Below the lens of a small quadcopter the nose is open between two metal side plates, and this part closes it against stones and grass. From the camera's tilt axis and the craft's midplane, the plates' inner faces are at ±10.3 mm, their noses reach 14.7 mm ahead, and the body's bottom plate lies 14.8 mm below; each side plate has a window with corners (aft, up) at 7.3, -7.8; -9.4, -7.8; -10.4, -11; -3, -12 and 4.7, -12 that may be used for holding. The camera's hood swings round the axis with a radius of 13.1 mm in the middle and 10.0 mm beyond 8.5 mm from the midplane. Apart from light knocks it carries nothing; 500 are made a year.

A plain two-part mould opening fore and aft could form this shape, with its hollow, lugs and holes, but at 500 a year it would hardly pay for so small a part, so it is printed in PA12 powder.

The side plates hold it without screws. Its lugs reach 2.3 mm into their windows with 0.15 mm of play, and run the windows' full length. The body is drawn 0.03 mm wider than the gap on each side, but a powder print of this width strays by about 0.2 mm, so that alone doesn't assure a grip. The plates' M2 screws pass through 2.2 mm holes, which let each plate shift by 0.1 mm: the plates must be pressed against the body while the screws are tightened, and a body wider than 20.8 mm must be sanded down first.

The top is hollowed round the tilt axis: 13.8 mm radius in the middle and 10.8 mm towards the sides. That leaves the swinging hood 0.7 to 0.8 mm. At the rear edge 1.2 mm of material remains above the bottom plate.

The front ends 13.2 mm ahead of the axis, 1.5 mm behind the metal noses, so these take a hard bump. Two 2.4 mm holes with 3.4 mm recesses go through the front.

The part in OpenSCAD (millimetres):

```openscad
// Chin guard. The nose points to -y and z is up; the camera's tilt axis lies at y -71, z 20.3, and the midplane at x 0. The cheeks are the side plates.

$fn = 192;
eps = 0.01;

BELLY = 4;  // underside of the bottom plate
PLATE_T = 1.52;
BAY = 23;  // between bottom and top plate
DECK = BELLY + PLATE_T;
CHEEK_IN = 10.3;
LOWER_WINDOW = [[-63.7, 12.5, 0.9], [-80.4, 12.5, 0.9], [-81.4, 9.3, 0.9], [-74, 8.3, 2], [-66.3, 8.3, 0.9]];
PAD_FACE = 12.6;
CHIN_EDGE = [[-73.5, DECK, 0.3], [-81.6, DECK, 0.8], [-84.4, 10, 1], [-83, 12.4, 0.6], [-73.5, 12.4, 0.3]];
CHIN_HOLE_X = 3.3;
CHIN_HOLE_Z = 8.3;
CHIN_HOLE_D = 2.4;
CHIN_RECESS_D = 3.4;
CHIN_RECESS_Y = -82;
CHIN_GRIP = 0.03;  // the cheeks close on the guard's flanks
CHIN_LUG_PLAY = 0.15;
CAMERA_PIVOT = [-71, 20.3];

half = CHEEK_IN + CHIN_GRIP;

function xy(c) = [c[0], c[1]];
function unit(v) = v / norm(v);

// The convex face inside x, y, radius corners.
module rounded(corners) {
    n = len(corners);
    hull()
        for (i = [0 : n - 1]) {
            p = xy(corners[i]);
            r = corners[i][2];
            u = unit(xy(corners[(i + n - 1) % n]) - p);
            v = unit(xy(corners[(i + 1) % n]) - p);
            translate(p + (u + v) * r / abs(cross(u, v)))
                circle(r);
        }
}

// A y, z profile extruded to both sides of the midplane.
module across(width) {
    rotate([90, 0, 90])
        linear_extrude(height = 2 * width, center = true)
            children();
}

// A pair of bores that run to -y from the given y.
module bores(d, y, depth) {
    for (s = [1, -1])
        translate([s * CHIN_HOLE_X, y, CHIN_HOLE_Z])
            rotate([90, 0, 0])
                cylinder(d = d, h = depth);
}

difference() {
    union() {
        across(half)
            rounded(CHIN_EDGE);
        // lugs for the cheeks' lower windows
        across(PAD_FACE)
            offset(delta = -CHIN_LUG_PLAY)
                rounded(LOWER_WINDOW);
    }

    translate([-half, CHIN_EDGE[0][0], DECK])
        cube([2 * half, 12, BAY]);

    // room for the lens hood to swing
    for (cut = [[13.8, 8.5], [10.8, half]])
        across(cut[1])
            translate(CAMERA_PIVOT)
                circle(cut[0]);

    bores(CHIN_HOLE_D, CHIN_EDGE[0][0] + eps, 12 + eps);
    bores(CHIN_RECESS_D, CHIN_RECESS_Y, 4);
}
```
